- Elbow of a robot arm, 700 mm out from the shoulder, so its mass counts. 400 a year; oil mist, IP54.
- Datum: elbow axis J3 (y); x along the forearm, z up, mm.
- J3 reducer at y −45: flange 159, pilot 135, sixteen M6 on 147. Motor at y 10: pilot 70, four M6 on 90. Seal 30 × 47 × 7 between.
- Forearm drive bolts on at x 150, centred on z 140: eight M6, two 6 mm dowels at y ±63, z 212. Its 60 mm square motor reaches inside, at z 209, from x 95 back to x −30.
- Rear cover at x 0: four M5 at y ±65, z 126 and 210.
- Box on top, z 264: four M5 at x 26 and 124, y ±45.
- Cable entries at x 45: M32 × 1.5 at z 216, −y side; M20 × 1.5 at z 160, +y side.
- Two arm buffers, radius 101, stop J3 at either end; peak 920 N m.

Mass out here loads the shoulder, so the housing is A356, sand cast with 8 mm walls. A mould of steel would not pay at 400 a year.

The reducer and motor of J3 face each other 55 mm apart, so the flanks of the 152 mm wide body are dished down to their two seats. Above them the body is a tall box, because the forearm's motor lies over its axis. The box is open in front, where the drive slides in as a unit, and behind, where that motor sticks out under the cover. The same two openings hold the core's prints.

Two lugs on the −y side meet the arm's buffers. The peak torque puts 920 / 0.101 = 9.1 kN on one, so they are solid and grow straight out of the body. Raised rails carry the box on top, and raised bosses the cable entries, so only small faces are milled for them. Three of the reducer's screw holes go right through, to hold the casting on the mill.

The part in FreeCAD (millimetres):

```python
"""Elbow housing."""

import math
import FreeCAD as App
import Part
from FreeCAD import Vector

ELBOW_RISE = 140  # J3 to the J4 line
J3_RANGE = (45, 260)
DRAFT, STOCK, LEAD = 1.5, 3, 0.5  # draft and machining stock of castings; lead-in of seats
MARK = (28, 8)
METRIC = {5: (0.8, 4.2), 6: (1, 5)}  # pitch and drill
R2_OUT_Z = 50  # cycloidal, size 80E
R3_PCD, R3_N, R3_M, R3_PILOT, R3_DEPTH, R3_OUT_Z = 147, 16, 6, 135, 14, 45  # cycloidal, size 42N
SPIGOT = 3  # each output enters its link so far
MID_PILOT, MID_PILOT_H, MID_PCD, MID_M = 70, 3, 90, 6  # 1 kW
J2_SEAT = -40
BUFFER3_H, BUFFER3_OVERRUN = 10, 3  # overrun in degrees
DOG3 = (22, 24)
DOG3_Y = 14
LUG3_Y, LUG3_R, LUG3_TOP = -85, (90, 113), 112  # the elbow's two lugs
ARM_Y = J2_SEAT - R2_OUT_Z + SPIGOT
ELBOW_HALF, ELBOW_TOP, ELBOW_FRONT, ELBOW_RING, ELBOW_WALL = 76, 256, 150, 88, 8
J3_SEAT, MOTOR3_Y = ARM_Y - SPIGOT + R3_OUT_Z, 10
RAIL_X, RAIL_Y, RAIL_Z = (26, 124), 45, 264
INLET, OUTLET = (45, 216), (45, 160)  # where the conduit enters and the J3 leads leave
COVER_SCREWS = [(y, z) for y in (-65, 65) for z in (126, 210)]
NOSE_SCREWS = [(s * y, z) for s in (-1, 1) for y, z in ((63, 100), (63, 44), (63, -30), (26, -65))]
NOSE_DOWELS = [(-63, 72), (63, 72)]
J3_SEAL = (30, 47, 7)


def point(axis, level, at=(0, 0)):
    u, v = at
    return Vector(*{"X": (level, u, v), "Y": (u, level, v), "Z": (u, v, level)}[axis])


def outward(side):
    return 1 if side[0] == "+" else -1


def polar(r, angle, at=(0, 0)):
    return at[0] + r * math.cos(math.radians(angle)), at[1] + r * math.sin(math.radians(angle))


def beside(r, angle, offset, at=(0, 0)):
    """The place r along a radius and offset across it, anticlockwise."""
    return polar(offset, angle + 90, polar(r, angle, at))


def ring(pcd, n, at=(0, 0), start=None):
    """A bolt circle; an even one straddles its first axis."""
    start = (0 if n % 2 else 180 / n) if start is None else start
    return [polar(pcd / 2, start + 360 * k / n, at) for k in range(n)]


def corners(size, at=(0, 0)):
    return [(at[0] + a * size[0] / 2, at[1] + b * size[1] / 2) for a, b in ((-1, -1), (1, -1), (1, 1), (-1, 1))]


def outline(points, axis, level, inset=0):
    """A wire through (u, v), or (u, v, corner radius). An inset moves the sides of a convex one inward."""
    flat = [Vector(p[0], p[1], 0) for p in points]
    bends = []
    for k, p in enumerate(points):
        back = (flat[k - 1] - flat[k]).normalize()
        ahead = (flat[(k + 1) % len(flat)] - flat[k]).normalize()
        half = back.getAngle(ahead) / 2
        middle = (back + ahead).normalize()
        corner = flat[k] + middle * (inset / math.sin(half))
        bend = [corner]
        if len(p) == 3:
            r = p[2] - inset
            reach = r / math.tan(half)
            bend = [corner + back * reach, corner + middle * (r / math.sin(half) - r), corner + ahead * reach]
        bends.append([point(axis, level, (q.x, q.y)) for q in bend])
    edges = []
    for bend, following in zip(bends, bends[1:] + bends[:1]):
        if len(bend) == 3:
            edges.append(Part.Arc(*bend).toShape())
        edges.append(Part.LineSegment(bend[-1], following[0]).toShape())
    return Part.Wire(edges)


def turned(profile, side, level, at=(0, 0)):
    """A body of revolution through (diameter, z), or (diameter, z, corner radius), with z pointing out of a face."""
    face = Part.Face(outline([(p[0] / 2, *p[1:]) for p in profile], "Y", 0))
    body = face.revolve(Vector(0, 0, 0), Vector(0, 0, 1), 360)
    body.Placement = App.Placement(point(side[1], level, at), App.Rotation(Vector(0, 0, 1), point(side[1], outward(side))))
    return body


def drawn(points, axis, start, end, draft=DRAFT, edge=0):
    """An outline drawn along an axis with draft, its far edge rounded."""
    near = outline(points, axis, start)
    if draft:
        inset = abs(end - start) * math.tan(math.radians(draft))
        body = Part.makeLoft([near, outline(points, axis, end, inset)], True, True)
    else:
        body = Part.Face(near).extrude(point(axis, end - start))
    if edge:
        way = point(axis, 1)
        body = body.makeFillet(edge, [e for e in body.Edges if abs(e.CenterOfMass.dot(way) - end) < 1e-4])
    return body


def parted(points, axis, low, high, draft=DRAFT, edge=0):
    """An outline drawn both ways from a parting at 0."""
    return drawn(points, axis, 0, low, draft, edge).fuse(drawn(points, axis, 0, high, draft, edge)).removeSplitter()


def flat_face(side, level, at, size, stock=STOCK):
    """An open face."""
    return [drawn(corners(size, at), side[1], level, level + outward(side) * (stock + 1), 0)]


def pocket(side, level, at, size, r, depth, turn=0):
    """A pocket; turn: degrees about its middle."""
    points = [(*beside(a, turn, b, at), r) for a, b in corners(size)]
    return [drawn(points, side[1], level, level - outward(side) * depth, 0)]


def seat(side, level, at, d, depth, fit=False):
    """A bore; a fit has a lead-in."""
    mouth = [(d + 2 * LEAD, 0), (d, -LEAD)] if fit else [(d, 0)]
    return [turned([(0, 0), *mouth, (d, -depth), (0, -depth)], side, level, at)]


def holes(side, level, places, d, depth, pilot=0, deep=0):
    """Flat holes, or holes with a deeper pilot drill."""
    floor = [(0, -depth)]
    if pilot:
        floor = [(pilot, -depth), (pilot, -deep), (0, -deep - pilot / 2 * math.tan(math.radians(20)))]
    return [turned([(0, 0), (d, 0), (d, -depth), *floor], side, level, at) for at in places]


def tapped(side, level, places, m, depth, pitch=0):
    if pitch:
        drill = m - pitch
    else:
        pitch, drill = METRIC[m]
    return holes(side, level, places, m, depth, drill, depth + 2 * pitch)


def reamed(side, level, places, d, depth):
    return holes(side, level, places, d, depth, round(d - 0.2, 1), depth + 1)


def zero_mark(side, level, r, angle, depth=6, at=(0, 0), size=MARK):
    """A notch from r outward. At the joint's zero a gauge blade enters it and its mate on the next link."""
    return pocket(side, level, polar(r + size[0] / 2, angle, at), size, size[1] / 2 - 0.5, depth, angle)


DOG3_FACES = {"-Y": DOG3_Y - DOG3[1] / 2, "+Y": DOG3_Y + DOG3[1] / 2}
J3_PORTS = ring(102, 2, start=90)
ELBOW_FIXTURE = [ring(R3_PCD, R3_N)[k] for k in (1, 7, 12)]  # three of the case's holes go through, to hold the casting on the mill
RAIL_SCREWS = [(x, s * RAIL_Y) for x in RAIL_X for s in (-1, 1)]


def elbow_dishes(grow=0):
    """The two dished flanks, in which the J3 reducer and its motor stand."""
    dishes = (("-Y", J3_SEAT - STOCK, 38, 24), ("+Y", MOTOR3_Y + STOCK, 72, 22))
    cones = (((0, 0), ELBOW_RING + 4 + grow, 1), ((86, -38), 32 + grow, 0.7))  # the second blunts the chin's edge
    return [turned([(0, -grow), (2 * r, -grow, 3), (2 * (r + share * flare), high), (0, high)], side, level, at)
            for side, level, high, flare in dishes for at, r, share in cones]


def elbow_lugs():
    """The lugs that the J3 buffers meet. Their faces start 2 proud at the parting, which the draft takes back."""
    rear, front = (end - 270 + s * BUFFER3_OVERRUN for end, s in zip(J3_RANGE, (-1, 1)))
    ahead, behind = BUFFER3_H - DOG3_FACES["-Y"] - 2, 2 - BUFFER3_H - DOG3_FACES["+Y"]
    inner, outer = LUG3_R
    front_lug = drawn([beside(70, front, ahead), (*beside(outer, front, ahead), 4),
                       (*beside(outer, front, ahead + 36), 8), beside(70, front, ahead + 36)], "Y", 0, LUG3_Y)
    rear_lug = drawn([beside(70, rear, behind), beside(outer, rear, behind),
                      (-45, LUG3_TOP), (24, LUG3_TOP, 8), (24, 70)], "Y", 0, LUG3_Y)
    room = turned([(0, 0), (2 * inner, 0), (2 * inner + 2, 38), (0, 38)], "-Y", J3_SEAT - STOCK)
    return [front_lug.cut(room), rear_lug.cut(room)]


def elbow_half(end):
    """The side view drawn from the parting to one flank: the hub with its chin, and the tower on them."""
    front = ELBOW_FRONT + STOCK + 2
    chin = (front, 40)
    tangent = math.atan2(chin[1], chin[0]) - math.acos(ELBOW_RING / math.hypot(*chin))
    sections = []
    for y in (0, end):
        inset = abs(y) * math.tan(math.radians(DRAFT))
        r, x = ELBOW_RING - inset, front - inset
        foot = (r * math.cos(tangent), r * math.sin(tangent))
        tip = (x, (r - x * math.cos(tangent)) / math.sin(tangent))
        places = [point("Y", y, at) for at in (foot, tip, (x, r), (0, r))]
        arc = Part.Arc(places[-1], point("Y", y, (-r, 0)), places[0]).toShape()
        sections.append(Part.Wire([arc, *Part.makePolygon(places).Edges]))
    hub = Part.makeLoft(sections, True, True)
    rear = polar(ELBOW_RING, 93.5)[0]
    tower = drawn([(rear, 50), (front, 50), (front, ELBOW_TOP), (rear, ELBOW_TOP)], "Y", 0, end)
    return hub.fuse(tower).removeSplitter()


def flank_edges(body):
    return [e for e in body.Edges if abs(abs(e.CenterOfMass.y) - ELBOW_HALF) < 1e-4]


def elbow_body():
    body = elbow_half(-ELBOW_HALF).fuse(elbow_half(ELBOW_HALF)).removeSplitter()
    body = body.makeFillet(14, [e for e in flank_edges(body) if e.CenterOfMass.z > ELBOW_TOP - 5])
    body = body.makeFillet(12, [e for e in flank_edges(body) if e.CenterOfMass.z < 20])
    body = body.cut(elbow_dishes())
    added = elbow_lugs()
    for x in RAIL_X:
        added.append(parted([(*p, 4) for p in corners((24, 19), (x, RAIL_Z - 5))], "Y", -58, 58, edge=2))
    for side, at, d in (("-Y", INLET, 48), ("+Y", OUTLET, 32)):
        added.append(turned([(0, -2), (d + 4, -2), (d, 4), (0, 4)], side, outward(side) * ELBOW_HALF, at))
    return body.multiFuse(added).removeSplitter()


def elbow_core():
    half, roof = ELBOW_HALF - ELBOW_WALL, ELBOW_TOP - ELBOW_WALL
    core = parted([(14, 20), (110, 2), (ELBOW_FRONT - 20, 24, 12), (ELBOW_FRONT - 20, roof, 12), (14, roof, 12)], "Y", -half, half, edge=8)
    core = core.cut(elbow_dishes(ELBOW_WALL))
    core = core.cut(turned([(0, 0), (164, 0), (164, 140), (0, 140)], "+Y", -70))
    front = parted(corners((80, 152), (ELBOW_FRONT, ELBOW_RISE + 27)), "Y", -53, 53, edge=8)  # front opening
    rear = parted(corners((70, 116), (-5, 184)), "Y", -56, 56, edge=8)  # rear opening
    return core.multiFuse([front, rear]).removeSplitter()


ELBOW_CUTS = [
    # Front face
    flat_face("+X", ELBOW_FRONT, (0, 146), (2 * ELBOW_HALF + 4, 230), 5),
    # J4 housing screws and dowels
    tapped("+X", ELBOW_FRONT, [(y, z + ELBOW_RISE) for y, z in NOSE_SCREWS], 6, 15),
    reamed("+X", ELBOW_FRONT, [(y, z + ELBOW_RISE) for y, z in NOSE_DOWELS], 6, 10),
    # J3 flange seat, gear room and pilot
    seat("-Y", J3_SEAT - STOCK, (0, 0), 2 * ELBOW_RING + 2, STOCK),
    seat("-Y", J3_SEAT, (0, 0), 122, 37),
    seat("-Y", J3_SEAT, (0, 0), R3_PILOT, R3_DEPTH + 1, True),
    # J3 input way and seal seat
    seat("-Y", -8, (0, 0), 39, 22),
    seat("-Y", -8, (0, 0), J3_SEAL[1], J3_SEAL[2] + 1, True),
    # J3 case screws
    tapped("-Y", J3_SEAT, ring(R3_PCD, R3_N), R3_M, 15),
    # Fixture holes
    holes("-Y", J3_SEAT, ELBOW_FIXTURE, METRIC[R3_M][1], MOTOR3_Y + STOCK - J3_SEAT + 0.5),
    # J3 zero mark
    zero_mark("-Y", LUG3_Y, LUG3_R[0] - 4, 90),
    # Inlet face, inlet and its thread
    holes("-Y", -ELBOW_HALF - 5, [INLET], 50, 3),
    seat("-Y", -ELBOW_HALF - 2, INLET, 30.5, 15),
    tapped("-Y", -ELBOW_HALF - 2, [INLET], 32, 13, 1.5),
    # J3 motor face, pilot and screws
    seat("+Y", MOTOR3_Y + STOCK, (0, 0), 124, STOCK),
    seat("+Y", MOTOR3_Y, (0, 0), MID_PILOT, MID_PILOT_H + 1, True),
    tapped("+Y", MOTOR3_Y, ring(MID_PCD, 4), MID_M, 14),
    # J3 grease ports
    tapped("+Y", MOTOR3_Y, J3_PORTS, 10, 21, 1),
    # Outlet face and thread
    holes("+Y", ELBOW_HALF + 5, [OUTLET], 36, 3),
    tapped("+Y", ELBOW_HALF + 2, [OUTLET], 20, 13, 1.5),
    # Rear face, also beside the lug
    pocket("-X", -6, (0, 188), (2 * ELBOW_HALF + 24, 150), 11, 6),
    pocket("-X", -6, (52, 112), (72, 24), 11, 6),
    # Cover screws
    tapped("-X", 0, COVER_SCREWS, 5, 10),
    # Load rails and their screws
    flat_face("+Z", RAIL_Z, (sum(RAIL_X) / 2, 0), (130, 122), 5),
    tapped("+Z", RAIL_Z, RAIL_SCREWS, 5, 11),
]

elbow = elbow_body().cut(elbow_core())
for tools in ELBOW_CUTS:
    elbow = elbow.cut(tools)

result = elbow.removeSplitter()
Part.show(result)
```
